- Closes the service opening of a drone's main electrical box, in the underside of the hub. Station staff remove it to reach fuses.
- Quantity: 60 a year.
- Datum: centre of the opening, on the hub's underside, in mm.
- Opening: 162 diameter.
- Threads: eight M4 on radius 92, every 45° from 0°. Those at 0, 90, 180 and 270° already hold the box, with 7.6 diameter heads below the surface. The other four are free.
- Two 25 diameter tubes run along y at x = ±100, with their tops 10 below the hub. The lid must come straight down between them.
- Inside: 75.6 V at most; nearest live screw head about 15 above the opening's lower edge.
- Rain and condensation; a fault may arc.

The lid faces live screws, so it must insulate and must not feed a flame. That points to flame-retardant polycarbonate. It carries only its own weight, and 2 mm sheet is enough. It is cut on a router, because a laser chars polycarbonate and gives off harmful fumes. The small radius that the cutter leaves beside each ear does no harm.

The tubes leave 175 mm between their faces. A 172 mm disc drops through that gap and still overlaps the opening by 5 mm all round. It also clears the heads of the box screws, whose inner edges lie at radius 88.2.

The disc is too small to reach the threads on radius 92. Four rounded ears, 16 mm wide, reach out to them at 45, 135, 225 and 315 degrees. There they use the free threads and stay clear of the tubes.

A 3 mm hole in the middle drains condensation. It is too small for a finger.

CAD program (CadQuery, mm):

```python
"""Box lid. Its lower face is at z = 0, and the hub's underside at z = 2."""

import cadquery as cq

CLEAR = {2: 2.4, 3: 3.4, 4: 4.5, 5: 5.5, 6: 6.6, 8: 9, 10: 10.2}
BOX_R = 96
BOX_WALL = 8
BOX_LID_R = 86
BOX_LID_T = 2
WEEP_D = 3
RIM_R = BOX_R - BOX_WALL / 2

lid = cq.Workplane("XY").circle(BOX_LID_R).extrude(BOX_LID_T)
ears = (
    cq.Workplane("XY")
    .polarArray(RIM_R - 5, 45, 360, 4)
    .slot2D(10 + 16, 16)
    .extrude(BOX_LID_T)
)
lid = (
    lid.union(ears)
    .faces(">Z")
    .workplane(origin=(0, 0, 0))
    .polarArray(RIM_R, 45, 360, 4)
    .hole(CLEAR[4])
    .faces(">Z")
    .workplane(origin=(0, 0, 0))
    .hole(WEEP_D)
)

result = lid
```
